Small lenses, 10 mm across, sit in the ends of short telescope tubes, and each needs a part that clamps it and can be undone for cleaning. From the tube's end as zero, an M10.5 × 0.35 thread runs 2.9 mm deep, followed by a relief to 3.8 mm, and the part must touch the lens at 3 mm; three of the lenses offer a flat face, and the fourth a convex one whose 8.8 mm circle lies at that depth. The light passage behind the lenses is 8.4 mm across and must not be narrowed, while outside the tube there is room for 1.4 mm of length and 12.4 mm of diameter. Four go into each telescope, so 6,000 are needed a year.

One ring has to suit both flat and convex glass. Its 8.8 mm bore ends in a sharp edge that touches the convex lens on the right circle, sits flat on the others, and stays outside the 8.4 mm light passage.

The ring must bear on the lens and not on the tube. So the stem is 3.3 mm long, and its rim stays 0.3 mm clear of the tube's end. The first 2 mm carry the M10.5 thread, about five turns. The rest is relieved to 10 mm, where the wall is still 0.6 mm.

The rim is 11.8 mm across and 0.8 mm thick, knurled for the fingers. It ends 1.1 mm beyond the tube, inside the 1.4 mm allowed. At 6,000 a year the ring is turned complete from C360 brass bar, then blackened.

The part in FreeCAD (millimetres):

```python
"""Lens cell. It bears on its lens at z = 0."""

import math
import FreeCAD as App
import Part
from FreeCAD import Vector

BREAK = 0.2
KNURL_PITCH, KNURL_DEPTH = 0.8, 0.1
RELIEF_W = 1.3
LENS_RELIEF_CUT = 0.5
LENS_CELL_D, LENS_CELL_T, LENS_CELL_THREAD, LENS_CELL_BORE = 11.8, 0.8, 10.5, 8.8
LENS_DEPTH = 3
LENS_CELL_GAP = 0.3


def knurl(d, z, width):
    """Fine straight teeth round a rim."""
    teeth = round(math.pi * d / KNURL_PITCH)
    tooth = Part.makeBox(
        KNURL_DEPTH * 2,
        KNURL_PITCH / 3,
        width,
        Vector(d / 2 - KNURL_DEPTH, -KNURL_PITCH / 6, z - width / 2),
    )
    return [
        tooth.rotated(Vector(0, 0, 0), Vector(0, 0, 1), (i + 0.5) * 360 / teeth)
        for i in range(teeth)
    ]


rim = LENS_DEPTH + LENS_CELL_GAP
thread = Part.makeCylinder(LENS_CELL_THREAD / 2, rim - RELIEF_W)
thread = thread.makeChamfer(
    BREAK, [e for e in thread.Edges if e.BoundBox.ZMax < BREAK]
)
relief = Part.makeCylinder(
    (LENS_CELL_THREAD - LENS_RELIEF_CUT) / 2, RELIEF_W, Vector(0, 0, rim - RELIEF_W)
)
flange = Part.makeCylinder(LENS_CELL_D / 2, LENS_CELL_T, Vector(0, 0, rim))
bore = Part.makeCylinder(LENS_CELL_BORE / 2, rim + LENS_CELL_T + 2, Vector(0, 0, -1))

cell = thread.multiFuse([relief, flange]).cut(bore)
cell = cell.cut(knurl(LENS_CELL_D, rim + LENS_CELL_T / 2, LENS_CELL_T))

result = cell.removeSplitter()
Part.show(result)
```
